Two 130 mm port flanges of stainless 304 sit on opposite sides of a vacuum valve's case, with their backs 38 mm apart and their rims overhanging it, and one tie is needed between the rims on each side of the case, so 800 a year. From the port axis, each tie is centred 58 mm out and 13.5 mm along the case; the side of the case is 50.8 mm out, and the flat of the flange's back ends at a radius of 64.2 mm. With the line evacuated, room air presses the neighbouring flanges toward each other over a 70 mm circle, and the whole valve is baked at 150 °C.

This is a plain strut, so I use 8 mm bright bar in 304, faced to 38 mm in the lathe and welded to both rims. The same steel as the flanges grows with them in the bake.

Load doesn't decide the diameter. Air pressure on the port is π/4 × 70² × 0.1 = 385 N; if one post took all of it, the stress would be 385 / 50.3 = 7.7 MPa.

Room does. The post's centre lies √(58² + 13.5²) = 59.55 mm from the port axis, so an 8 mm bar reaches a radius of 63.55 mm and stands wholly on the flat. A 10 mm bar would reach 64.55 mm and hang over the edge at 64.2 mm. On the inner side, 3.2 mm stays free beside the case. Both ends have a 0.3 mm chamfer.

The model, in CadQuery:

```python
"""Post."""

import cadquery as cq

POST_D = 8
CASE_T = 38
PIN_EDGE = 0.3

result = (
    cq.Workplane("XY")
    .circle(POST_D / 2)
    .extrude(CASE_T)
    .faces("<Z or >Z")
    .edges()
    .chamfer(PIN_EDGE)
)
```
